Behind a robot's sprung front bumper, this part holds two microswitches and backs up two return springs. It hangs under a 4 mm plate whose underside is at z 70, with M4 threads at (143, ±33) and a 12 mm hole at (140, 0) through which the switch leads rise; x runs ahead. The switches, 20 x 10 x 6.4 mm with two holes 9.5 mm apart for 2.2 mm screws, lie with their tops at z 46 and their hole lines at x 154, centred at y ±15. The 8 mm springs seat at x 152, y ±33, z 52, and push back with 16 N in all; the switching point must be adjustable by 1 mm each way. Production is 400 a year.

The part needs pockets from below and from the front, and a collar on top. At this volume, sintered PA12 makes all of them without a tool, and 16 N is a light load for it.

It is a block 26 mm long, 82 mm wide and 24 mm high, so it spans from the plate down to the switches. For adjustment the whole block slides: its screw holes are slots with 1 mm of travel each way, and the screw heads sit in deeper slots under a 4 mm roof. Both switches therefore move together.

A 10 mm collar stands in the plate's 12 mm hole, which allows the same travel and keeps the leads off the steel edge. A channel 10 mm wide brings the leads to its 7 mm bore. The springs sit in 9 mm pockets, 8 mm deep. Pilot holes of 1.8 mm take the switch screws.

The part in CadQuery (millimetres):

```python
"""Switch holder."""

import cadquery as cq

PLATE_T = 4
CLEAR = {3: 3.4, 4: 4.5, 5: 5.5, 6: 6.6, 8: 9, 10: 10.5, 12: 12.5}  # clearance holes
PILOT = {2.2: 1.8, 3.5: 2.8, 4.2: 3.4}  # holes for thread-forming screws


def both(*points):
    """Each point of the plan on the right and on the left."""
    return [(x, s * y) for x, y in points for s in (-1, 1)]


PLATE_Z = 70
PLATE_TOP = PLATE_Z + PLATE_T
LUG_T = 4
HOLDER_X0, HOLDER_X1, HOLDER_HALF, HOLDER_Z, HOLDER_SCREWS = 134, 160, 41, 46, both((143, 33))
HOLDER_SET, COLLAR_AT, COLLAR_HOLE, COLLAR_BORE = 1, (140, 0), 12, 7  # the holder slides so far each way, to set the switches
RETURN_Y = 33
RETURN_Z = 52
RETURN_X0 = 152
RETURN_D = 8
SWITCH_X = 154
SWITCH_Y = 15
SWITCH_PITCH = 9.5
SIDES = (-1, 1)  # right, left


def block(x0, x1, y0, y1, z0, z1):
    return cq.Workplane("XY", origin=(x0, y0, z0)).box(x1 - x0, y1 - y0, z1 - z0, centered=False)


def pins(d, points, z0, z1):
    """Upright cylinders at points of the plan."""
    return cq.Workplane("XY", origin=(0, 0, z0)).pushPoints(points).circle(d / 2).extrude(z1 - z0)


def switch_screws():
    return both((SWITCH_X, SWITCH_Y - SWITCH_PITCH / 2), (SWITCH_X, SWITCH_Y + SWITCH_PITCH / 2))


# a collar keeps the leads off the plate's edge
collar = pins(COLLAR_HOLE - 2 * HOLDER_SET, [COLLAR_AT], PLATE_Z, PLATE_TOP + 1).faces(">Z").edges().chamfer(0.5)
returns = (
    cq.Workplane("YZ", origin=(RETURN_X0, 0, 0))
    .pushPoints([(s * RETURN_Y, RETURN_Z) for s in SIDES])
    .circle((RETURN_D + 1) / 2)
    .extrude(20)
)

holder = (
    block(HOLDER_X0, HOLDER_X1, -HOLDER_HALF, HOLDER_HALF, HOLDER_Z, PLATE_Z)
    .edges("|Z")
    .fillet(2)
    .union(collar)
    .cut(block(HOLDER_X0, HOLDER_X1, -5, 5, HOLDER_Z, PLATE_Z - LUG_T))
    .cut(pins(COLLAR_BORE, [COLLAR_AT], HOLDER_Z, PLATE_TOP + 1))
    .cut(returns)
)
for width, top in ((CLEAR[4], PLATE_Z), (9, PLATE_Z - LUG_T)):  # slots for its screws, and for their heads
    holder = holder.cut(
        cq.Workplane("XY", origin=(0, 0, HOLDER_Z))
        .pushPoints(HOLDER_SCREWS)
        .slot2D(2 * HOLDER_SET + width, width)
        .extrude(top - HOLDER_Z)
    )
holder = holder.cut(pins(PILOT[2.2], switch_screws(), HOLDER_Z, HOLDER_Z + 9))

result = holder
```
